A spectrophotometer's upper tip hangs on an arm that lifts by hand with under 3 N, opens 95° and stays there. With the arm down and its pivot axis as datum, a 5 mm rod carries it between cheeks 28 mm apart, over a plate at z -9; at y 92 is the tip's 17 mm round mount, with M2 threads at x ±5.5, which must be centred in assembly and whose drop needs shade from the front, at y 55 an M8x1 stop screw, and at y 31 a cuvette whose lid reaches z 2. A 20 mm wide cover is screwed on top at y 26 and 79, a 1.2 mm fibre leaves at the heel, and when open, two 8x5 mm magnets in the heel must face a pair in the plate at (±8.4, -6.3); a push of 10 N at the raised tip tips the instrument, and we make 3,000 a year.

The arm is milled from 6061, light enough to lift easily, and anodised. Its bar is 18 mm wide and 9 mm thick, with its underside at z 3, 1 mm above the cuvette's lid. The cover's screw heads are sunk 3 mm deep, since the one at y 26 would otherwise hit that lid.

The hub is 27 mm wide, 0.5 mm clear of each cheek, and an M3 set screw from below fixes it on the rod. Its squared heel lands on the plate at 95° and brings the magnets, sunk 0.2 mm, over their partners. A slot through the heel lets the fibre out.

The mount's M2 screws pass through 2.6 mm holes, which give 0.3 mm each way to centre the tip. Round the front, a 3 mm thick visor reaches down to 1 mm above the plate and shades the drop.

At the screw hole at y 26, the 10 N push gives 10 × 66/((18 - 6.2) × 9²/6) = 4 MPa.

The model, in CadQuery:

```python
"""Arm."""

from math import cos, radians, sin, tan
import cadquery as cq

CLEAR_M3 = 3.4
ARM_L = 92
ROUND = 8
ROD_D = 5
ARM_W, ARM_UNDER, ARM_TOP, HUB_W, VISOR_R = 18, 3, 12, 27, 18
COVER_SCREWS = [(0, 26), (0, 79)]
STOP_Y = 55
HEEL_D = 8
HEEL_T = 5
HEEL_X = 8.4
HEEL_Z = 7
HEEL_SINK = 0.2
MOUNT_SCREWS = (-5.5, 5.5)
MOUNT_HOLE = 6


def holes(spots, d, z0, z1):
    """Upright pins to cut away, d across, from z0 to z1."""
    return cq.Workplane("XY", origin=(0, 0, z0)).pushPoints(spots).circle(d / 2).extrude(z1 - z0)


def make_arm():
    flare = radians(28)
    x, y = VISOR_R * cos(flare), VISOR_R * sin(flare)
    side = [(x, ARM_L + y), (ARM_W / 2, ARM_L + ARM_W / 2 * tan(flare)), (ARM_W / 2, ROUND), (HUB_W / 2, ROUND), (HUB_W / 2, -ROUND)]
    plate = (
        cq.Workplane("XY", origin=(0, 0, ARM_UNDER))
        .polyline(side + [(-a, b) for a, b in side[::-1]])
        .threePointArc((0, ARM_L + VISOR_R), side[0])
        .close()
        .extrude(ARM_TOP - ARM_UNDER)
        .edges("|Z")
        .filter(lambda e: abs(abs(e.Center().x) - ARM_W / 2) < 0.01)
        .fillet(3.2)
    )

    # the visor
    inner = VISOR_R - 3
    xi, yi = inner * cos(flare), inner * sin(flare)
    visor = (
        cq.Workplane("XY", origin=(0, ARM_L, ARM_UNDER))
        .moveTo(x, y)
        .threePointArc((0, VISOR_R), (-x, y))
        .lineTo(-xi, yi)
        .threePointArc((0, inner), (xi, yi))
        .close()
        .extrude(-ARM_UNDER - ROUND)
    )

    hub = (
        cq.Workplane("XY")
        .box(HUB_W, 2 * ROUND, ARM_UNDER, centered=(True, True, False))
        .union(cq.Workplane("YZ").circle(ROUND).extrude(HUB_W / 2, both=True))
    )

    # the fibre's way out
    fibre = cq.Workplane("XY", origin=(0, -ROUND - 2, -ROUND)).slot2D(12, 6.4, 90).extrude(ROUND + ARM_TOP)
    rod = cq.Workplane("YZ").circle(ROD_D / 2).extrude(HUB_W, both=True)
    heels = (
        cq.Workplane("XZ", origin=(0, -ROUND, 0))
        .pushPoints([(-HEEL_X, HEEL_Z), (HEEL_X, HEEL_Z)])
        .circle((HEEL_D + 0.1) / 2)
        .extrude(-HEEL_SINK - HEEL_T)
    )

    return (
        plate.union(visor)
        .union(hub)
        .cut(fibre)
        .cut(rod)
        .cut(holes([(0, 0)], 3, -ROUND, 0))  # the set screw
        .cut(holes([(0, STOP_Y)], 8, ARM_UNDER, ARM_TOP))
        .cut(heels)
        .cut(holes([(0, ARM_L)], MOUNT_HOLE, ARM_UNDER, ARM_TOP))
        .cut(holes([(sx, ARM_L) for sx in MOUNT_SCREWS], 2.6, ARM_UNDER, ARM_TOP))  # with play, to centre the tip
        .cut(holes(COVER_SCREWS, CLEAR_M3, ARM_UNDER, ARM_TOP))
        .cut(holes(COVER_SCREWS, 6.2, ARM_UNDER, ARM_UNDER + 3))
    )


result = make_arm()
```
